- Closes the base end of a grapple's hydraulic cylinder and passes its thrust to a pivot eye.
- Datum: the pivot's axis; distances run along the cylinder.
- The eye offers a flat at 34 mm, about 34 mm wide and 99 mm long.
- The barrel has a 70 mm bore and is 82.55 mm outside. It begins at 42 mm, where its end is bevelled by 30° from a 71 mm root.
- The piston, fully in, comes to 48.1 mm.
- Oil at 250 bar, with shocks of 280 bar; many cycles a day.
- The joint must be tight without a seal. Requirement: 80 a year.

The space between eye and piston is 14 mm, and the cap uses it all: a solid disc, turned from S355 so that it welds to barrel and eye.

Treated as a disc held only at its edge, with no help from the eye, it sees 1.24 × 28 MPa × (35 / 14)² = 217 MPa at 280 bar. That is below the steel's yield.

A 69.8 mm spigot, 6 mm long, centres the barrel and backs up the weld's root. Behind it the rim is bevelled by 30° to match the barrel, which makes a 60° vee through almost the whole wall. The weld's ring, from 71 to 82.55 mm, has 1,393 mm², so 108 kN loads it with 78 MPa.

The spigot's end face is also the piston's stop. The other end has a 2 mm chamfer toward the eye.

CAD program (CadQuery, mm):

```python
"""Grip cap."""

import math
import cadquery as cq


def tan(a): return math.tan(math.radians(a))


class Ram:
    """The sizes of a welded cylinder with a screwed gland."""

    def __init__(self, bore, tube, base_flat, cap, spigot):
        self.bore = bore
        self.tube = tube
        self.base_flat = base_flat
        self.mouth = base_flat + cap
        self.floor = self.mouth + spigot


GRIP = Ram(bore=70, tube=82.55, base_flat=34, cap=8, spigot=6)
WELD_BEVEL, ROOT_FACE = 30, 0.5  # a 60 degree vee through the barrel's wall, fused into the cap's spigot


def turned(*profile):
    """Revolves a profile of (diameter, height) about the Z axis."""
    return (
        cq.Workplane("XZ")
        .polyline([(d / 2, z) for d, z in profile])
        .close()
        .revolve(360, (0, 0, 0), (0, 1, 0))
    )


def weld_vee(ram):
    """The vee's root, and half its width at the top."""
    root = ram.bore + 2 * ROOT_FACE
    return root, (ram.tube - root) / 2 * tan(WELD_BEVEL)


ram = GRIP

root, vee = weld_vee(ram)

result = turned(
    (0, ram.base_flat),
    (ram.tube - 4, ram.base_flat),
    (ram.tube, ram.base_flat + 2),
    (ram.tube, ram.mouth - vee),
    (root, ram.mouth),
    (ram.bore - 0.2, ram.mouth),
    (ram.bore - 0.2, ram.floor - 0.5),
    (ram.bore - 1.2, ram.floor),
    (0, ram.floor),
)
```
